- Push key on the front of an electrical control unit; a finger presses it, and sometimes something strikes it.
- Datum: face of the circuit board behind the key; heights forward from it, mm.
- Panel from 6.5 to 9.0, with an opening 11.8 square, corners 1.4.
- Three of the keys stand in a row across the panel, 13.5 apart.
- Tactile switch under the centre: body 6 x 6, button 3.5 across with its top at 5.0, travel 0.5, force 1.6 N. Its legs spread to 9 along the row.
- The key is fitted from behind and must not fall out of the front.
- Tolerances must never keep the switch pressed, and a blow must not crush it.
- 80,000 a year.

A key is handled and knocked, so it is moulded in tough flame-retardant polycarbonate. The cap is 11.4 square, 0.2 clear of the opening all round, and stands 0.4 proud of the panel so that a finger finds it.

Behind the panel a brim widens it to 13.0 along the row. That catches 0.6 on each side and still leaves 0.5 between neighbours.

The cap is hollow, with 1.4 walls. A central stem, 2.2 across, stops 0.25 above the button. This play keeps the switch free at rest. Full travel is then 0.75.

Two feet, 6 wide, stand on the sides where the switch has no legs. They end 1.0 above the board, just beyond normal travel. If a blow forces the key 0.25 past the end of the switch's travel, the feet land on the board and take the rest of the force. Stem and switch may be 0.25 off, and where that takes up the play, the key goes 0.5 past before the feet land. The switch is at its stop by then and has no 0.5 left to give, so as drawn a blow can crush it, and that need is missed. Longer feet alone won't do: the switch may close only after 0.95 of the key's travel, or be at its stop after 0.5. The stem must end in a rubbery tip, 2 long and moulded on, that gives 0.2 under 1.6 N, and the feet must end 1.2 above the board. The switch then closes by 1.15, before the feet land at 1.2, and the tip takes up the 0.7 past an early stop with about 8 N. Whether the switch survives a blow on that key is to be tested.

CAD program (CadQuery, mm):

```python
"""Key cap. Z points forward, and the face of the circuit board is at Z 48.5."""

import cadquery as cq

DRAFT = 0.5
ROOT = 0.5
PANEL_Z = 57.5
PANEL_WALL = 2.5
PANEL_BACK = PANEL_Z - PANEL_WALL
KEY_SIZE = 11.4
KEY_R, KEY_PROUD = 1.2, 0.4
KEY_WALL, KEY_STEM_D, KEY_PLAY, KEY_STOP = 1.4, 2.2, 0.25, 1  # a switch closes after 0.15 to 0.45, and it and the stem may be 0.25 off
BRIM_W, BRIM_T = 0.8, 1  # keeps the key behind the panel
PANEL_BOARD_FACE = 48.5
TACT_W = 6
TACT_H = 5


def opposite(x, y):
    return [(x, y), (-x, -y)]


back, top = PANEL_BACK - BRIM_T, PANEL_Z + KEY_PROUD

cap = (
    cq.Workplane("XY", origin=(0, 0, PANEL_BACK))
    .placeSketch(cq.Sketch().rect(KEY_SIZE, KEY_SIZE).vertices().fillet(KEY_R))
    .extrude(top - PANEL_BACK, taper=DRAFT)
    .faces(">Z")
    .edges()
    .fillet(0.3)
)

brim = (
    cq.Workplane("XY", origin=(0, 0, back))
    .rect(KEY_SIZE + 2 * BRIM_W, KEY_SIZE + 0.2)
    .extrude(BRIM_T)
    .edges("|Z")
    .fillet(KEY_R)
)

# A moulded hollow, with round corners
pocket = (
    cq.Workplane("XY", origin=(0, 0, back))
    .rect(KEY_SIZE - 2 * KEY_WALL, KEY_SIZE - 2 * KEY_WALL)
    .extrude(top - KEY_WALL - back, taper=DRAFT)
    .edges("not <Z")
    .fillet(ROOT)
)

stem = (
    cq.Workplane("XY", origin=(0, 0, top - KEY_WALL))
    .workplane(invert=True)
    .circle(KEY_STEM_D / 2)
    .extrude(top - KEY_WALL - (PANEL_BOARD_FACE + TACT_H + KEY_PLAY), taper=DRAFT)
)

# feet that stop a blow
feet = (
    cq.Workplane("XY", origin=(0, 0, back))
    .workplane(invert=True)
    .pushPoints(opposite(0, (KEY_SIZE - KEY_WALL) / 2))
    .rect(TACT_W, KEY_WALL)
    .extrude(back - (PANEL_BOARD_FACE + KEY_STOP), taper=DRAFT)
)

result = cap.union(brim).cut(pocket).union(stem).union(feet)
```
